A gearmotor hangs under a robot's conveyor deck and drives the rollers above by two belts. Its bracket is needed, 200 a year. Datum: the deck's underside, in the plane of the motor's mounting face; "forward" is toward the pulley.

- Motor: 42 mm across, axis 36.2 mm below the deck, 25 mm pilot standing 2 mm forward, four M4 threads on a 35 mm circle at 45 degrees. It weighs 1 kg, centred 70 mm behind its face.
- The pulley begins 6 mm forward of the face, so bracket and M4 button heads (2.2 mm high) must fit in that gap.
- The belts pull up with 242 N, 18 mm forward of the face, all the time.
- The deck has two M5 clearance holes, 18 mm behind the face and 15 mm to each side. Screws go in from above, where the far side can't be held with a spanner.

Six millimetres between motor and pulley settle the thickness: 3 mm of plate and 2.2 mm of screw head leave 0.8 mm of air.

Is 3 mm enough? The belts bend the plate with 242 N × 16.5 mm = 4.0 N m, and the motor's weight adds 0.7. At the weakest section, beside the pilot hole, 30.7 mm of the 56 mm width remains, so the stress is about 102 MPa. S235 bears that with a factor of two, and steel bends only a third as far as aluminium would, which keeps the pulley in line.

One laser-cut blank is folded once into an angle, 62 mm high with a 33 mm foot. The foot lies back over the motor. The belts press its bend against the deck and pull on each of its two screws with about 190 N. Two M5 clinch nuts in it take the screws from above. The 25.3 mm pilot hole centres the motor. Zinc plating protects it.

The part in CadQuery (millimetres):

```python
"""Motor bracket. An angle that hangs from z = 0; the motor's face bears on x = 0."""

import math
import cadquery as cq

CLEAR = {3: 3.4, 4: 4.5, 5: 5.5, 6: 6.6, 8: 9}
CLINCH = {4: (5.4, 7.9, 2), 5: (6.4, 8.7, 2), 6: (8.7, 11, 4)}  # shank, body, height
DECK_TOP, DECK_T = 515, 6
DECK_Z = DECK_TOP - DECK_T
BRACKET_T = 3
ROLLER_Z = 549
ROLLER_PITCH = 88
MOTOR_Z = ROLLER_Z - ROLLER_PITCH * math.cos(math.radians(30))  # one roller pitch from both middle rollers
MOTOR_X = 134
MOTOR_PILOT = 25
MOTOR_SCREW_CIRCLE = 35
MOTOR_BRACKET, MOTOR_BRACKET_SCREWS = (33, 56, 62), (-18, 15)  # foot, wide, high; x and y of its screws


def ring(d, count, start=0):
    """Even places on a circle."""
    return [(d / 2 * math.cos(t), d / 2 * math.sin(t)) for t in (math.radians(start + 360 * k / count) for k in range(count))]


MOTOR_BRACKET_HOLES = [(MOTOR_X + MOTOR_BRACKET_SCREWS[0], y * MOTOR_BRACKET_SCREWS[1]) for y in (-1, 1)]

foot, wide, high = MOTOR_BRACKET
t = BRACKET_T
bracket = (
    cq.Workplane("XZ")
    .moveTo(t - foot, 0)
    .lineTo(-t, 0)
    .tangentArcPoint((t, -2 * t), relative=False)
    .lineTo(t, -high)
    .lineTo(0, -high)
    .lineTo(0, -2 * t)
    .tangentArcPoint((-t, -t), relative=False)
    .lineTo(t - foot, -t)
    .close()
    .extrude(wide / 2, both=True)
)
motor_holes = (
    cq.Workplane("YZ", origin=(0, 0, MOTOR_Z - DECK_Z))
    .circle((MOTOR_PILOT + 0.3) / 2)
    .pushPoints(ring(MOTOR_SCREW_CIRCLE, 4, 45))
    .circle(CLEAR[4] / 2)
    .extrude(t)
)
foot_holes = (
    cq.Workplane("XY")
    .pushPoints([(x - MOTOR_X, y) for x, y in MOTOR_BRACKET_HOLES])
    .circle(CLINCH[5][0] / 2)
    .extrude(-t)
)

result = bracket.cut(motor_holes).cut(foot_holes)
```
